Background: a stacker's forks butt against the front of a 20 mm carriage plate, and the rollers hang on upright cheeks behind it. The outer side of each fork needs a stiff path through the plate to its cheek.

Datum: the carriage plate's rear face, the cheek's inner face, and the fork's lower edge.

- The fork's outer flange, 8 mm thick and 60 high, meets the plate 6 to 14 mm inboard of the cheek.
- Half of one fork's moment comes this way: 4,905 N × 600 mm / 2 = 1.47 kN·m.
- Lowered, the carriage stands over a fixed floor plate. That plate's edge is 29 mm behind the datum face and its top 12 mm above the fork's lower edge. The carriage may sink 5 mm more.
- Keep within 33 mm behind the plate and 300 mm of height.
- 800 per year.

Without steel behind it, the flange would press on open plate beside the cheek. A flat rib in that corner, welded to both plate and cheek, carries the force across. It is laser-cut from S355 like the parts round it.

Its 15 mm thickness starts at the cheek, so the flange's 6 to 14 mm lies wholly in front of it. It stands 30 mm deep and 274 mm high. If the load on the cheek grows linearly from mid-height to each end, its resultants are 183 mm apart, and 1.47 kN·m becomes a pair of 8 kN.

The two rear corners are cut off by 18 mm at 45°, leaving 12 mm ends. At the bottom this cut clears the floor plate's edge by 5 mm, just the distance the carriage may still sink. With both ends alike, the rib cannot be welded in upside down.

CAD program (OpenSCAD, mm):

```openscad
// Cheek rib.
//
// x = 0 is the carriage plate's rear face and z = 0 the fork's lower edge.
// y = 0 is the middle of the rib's thickness, 7.5 mm from the cheek's inner face.

$fn = 96;

GROUND = 26;  // from the floor to the lowered fork's lower edge; RIB_TOP is from the floor too
CHEEK_T = 15;
RIB_D = 30;
RIB_TOP = 300;
TOE = 12;

// Stands behind the carriage plate, in line with a fork's flange.
module rib_outline() {
    height = RIB_TOP - GROUND;
    bevel = RIB_D - TOE;
    polygon([
        [0, 0],
        [0, height],
        [-TOE, height],
        [-RIB_D, height - bevel],
        [-RIB_D, bevel],
        [-TOE, 0]
    ]);
}

module cheek_rib() {
    rotate([90, 0, 0])
        linear_extrude(height = CHEEK_T, center = true)
            rib_outline();
}

cheek_rib();
```
